- The fixed base of a small lift under a vacuum lock. An air cylinder on it raises a motor by 10 mm.
- Datum: the lift's vertical middle axis and the base's top face; x to the right, y to the rear.
- Two 12 mm guide rods hang from the lock at x = ±60, y = 0. They end on the top face, with M6 threads.
- Cylinder: a case 36 mm square, its axis at y = −52, with M4 threads in its foot on a 25.5 mm square.
- The motor, 56.4 mm square, hangs on the middle axis and comes down to 10 mm above the base.
- Two 4 mm air hoses must be held at the left side, y = 18.
- Load: the cylinder pushes down with π/4 x 20² x 0.6 = 188 N.
- Room air, below the vacuum; 40 a year.

Since the motor fills the middle, the cylinder stands in front of it, and the plate has to bring its push back to the two rods. A flat plate of 6061, 160 x 108 x 10 mm with 10 mm corners, does this without ribs.

The push acts 52 mm from the line through the rods: 188 N x 52 mm = 9.8 N m. On that line 147 mm of width remain beside the two screw holes, and 147 x 10²/6 = 2450 mm³ gives 4 MPa. 

All holes are plain and go straight through: 6.6 mm for the M6 screws into the rods and 4.5 mm for the four M4 screws into the cylinder, all put in from below. One more of 6.6 mm, 8 mm from the left edge, takes a cable tie for the hoses. The plate reaches 4 mm past the cylinder's case in front. It is milled and stays bare.

CAD program (build123d, mm):

```python
"""Carousel lift base. Here z counts from the lock's underside, so the base's top face lies at z = -190; x and y are the brief's."""

from typing import NamedTuple
from build123d import *

CUT = Mode.SUBTRACT
HERE = (Location(),)
WAY = {"+x": (1, 0, 0), "-x": (-1, 0, 0), "+y": (0, 1, 0), "-y": (0, -1, 0), "+z": (0, 0, 1), "-z": (0, 0, -1)}
ACROSS = {"+x": "+y", "-x": "-y", "+y": "-x", "-y": "+x", "+z": "+x", "-z": "+x"}
SIDES = (-1, 1)


def point(along, spot, level):
    u, v = spot
    return {"x": (level, u, v), "y": (u, level, v), "z": (u, v, level)}[along[-1]]


def facing(at, way, turn=0):
    """A frame whose z looks along way; its y is up where way is level."""
    return Location(Plane(at, WAY[ACROSS[way]], WAY[way])) * Rot(0, 0, turn)


def grid(us, vs):
    return [(u, v) for u in us for v in vs]


def corners(u, v, about=(0, 0)):
    return grid((about[0] - u, about[0] + u), (about[1] - v, about[1] + v))


def middle(pair):
    return (pair[0] + pair[1]) / 2


def extent(pair):
    return pair[1] - pair[0]


class Screws(NamedTuple):
    """Like screws that go in along way; their heads bear at level, and they pass grip before the thread takes them."""

    kind: str
    d: float
    length: float
    grip: float
    way: str
    level: float
    spots: list
    sink: float = 0
    frames: tuple = HERE
    stuff: str = "Stainless"

    @property
    def name(self):
        return f"{self.stuff} {HEADS[self.kind]} screw M{self.d}x{self.length}"

    def seats(self, frames=None):
        back = {"+": "-", "-": "+"}[self.way[0]] + self.way[1]
        return [frame * facing(point(self.way, spot, self.level), back) for frame in frames or self.frames for spot in self.spots]


class Ram(NamedTuple):
    """A compact air cylinder; out is how far its rod stands over the case when it is in."""

    bore: float
    stroke: float
    side: float
    length: float
    rod: float
    out: float
    rod_thread: float
    pitch: float
    thread: float

    @property
    def cap(self):
        return (self.length - self.stroke - 10) / 2

    @property
    def stud(self):
        """A large cylinder's rod ends in a stud of this length; a small one's is tapped."""
        return self.rod_thread if self.rod_thread > 12 else 0

    @property
    def sensor(self):
        return Pos(self.side / 2 - 1.7, 0, self.length / 2)

    @property
    def end_sensors(self):
        """Beside the piston at each end of a stroke that one sensor cannot span."""
        return [self.sensor * Pos(0, 0, side * self.stroke / 2) for side in SIDES]

    @property
    def ports(self):
        return [facing((0, self.side / 2, z), "+y") for z in (self.cap, self.length - self.cap)]


CAP, BUTTON, HEX = "ISO4762", "ISO7380", "ISO4017"
HEADS = {CAP: "cap", BUTTON: "button", HEX: "hexagon"}
CLEARANCE = {3: 3.4, 4: 4.5, 5: 5.5, 6: 6.6, 8: 9, 10: 11, 12: 13.5}
CAP_HEAD = {3: (5.5, 2.5), 4: (7, 3), 5: (8.5, 4), 6: (10, 5), 8: (13, 6), 10: (16, 8), 12: (18, 10)}  # across, key
CAROUSEL_DROP = 10
LIFT_BASE_Z = (-200, -190)
LIFT_ROD_X = 60
LIFT_RAM_Y = -52
LIFT_PLATE, LIFT_TIE_Y = (80, (-74, 34)), 18
LIFT_RODS = grid((-LIFT_ROD_X, LIFT_ROD_X), [0])
CAROUSEL_RAM = Ram(20, CAROUSEL_DROP, 36, 42, 10, 24, 5, 25.5, 4)
LIFT_BASE_SCREW = Screws(CAP, 6, 20, extent(LIFT_BASE_Z), "+z", LIFT_BASE_Z[0], LIFT_RODS)
CAROUSEL_CYLINDER_SCREW = Screws(CAP, 4, 16, extent(LIFT_BASE_Z), "+z", LIFT_BASE_Z[0], corners(CAROUSEL_RAM.pitch / 2, CAROUSEL_RAM.pitch / 2, (0, LIFT_RAM_Y)))


def span(size):
    return sorted(size) if isinstance(size, (tuple, list)) else (-size, size)


def across(along, reach):
    return Plane(point(along, (0, 0), span(reach)[0]), WAY["+y" if along == "x" else "+x"], WAY["-y" if along == "y" else "+" + along])


def pull(sketch, along, reach, mode):
    extrude(sketch, extent(span(reach)), dir=WAY["+" + along], mode=mode)


def block(x, y, z, r=0, along="z", mode=Mode.ADD):
    """An extruded rectangle, with corners of r."""
    u, v, reach = {"x": (y, z, x), "y": (x, z, y), "z": (x, y, z)}[along]
    pads(along, [(middle(span(u)), middle(span(v)))], (extent(span(u)) / 2, extent(span(v)) / 2), reach, r, mode)


def pads(along, spots, half, reach, r=0, mode=Mode.ADD):
    with BuildSketch(across(along, reach)) as outline:
        with Locations(*spots):
            RectangleRounded(2 * half[0], 2 * half[1], r) if r else Rectangle(2 * half[0], 2 * half[1])
    pull(outline.sketch, along, reach, mode)


def rods(along, spots, d, reach, mode=Mode.ADD):
    with BuildSketch(across(along, reach)) as outline:
        with Locations(*spots):
            Circle(d / 2)
    pull(outline.sketch, along, reach, mode)


def holes(along, spots, d, reach):
    rods(along, spots, d, reach, CUT)


def drilled(frames, d, z):
    with Locations(*[frame * Pos(0, 0, middle(z)) for frame in frames]):
        Cylinder(d / 2, extent(z), mode=CUT)


def clear(screws, frames=None):
    """Clearance holes, and counterbores where the heads are sunk."""
    drilled(screws.seats(frames), CLEARANCE[screws.d], (-screws.grip - 0.1, 0.1))
    if screws.sink:
        drilled(screws.seats(frames), CAP_HEAD[screws.d][0] + 1, (0, screws.sink))


with BuildPart() as base:
    block(*LIFT_PLATE, LIFT_BASE_Z, 10)
    clear(LIFT_BASE_SCREW)
    clear(CAROUSEL_CYLINDER_SCREW)
    holes("z", [(8 - LIFT_PLATE[0], LIFT_TIE_Y)], CLEARANCE[6], LIFT_BASE_Z)  # for a cable tie

result = base.part
```
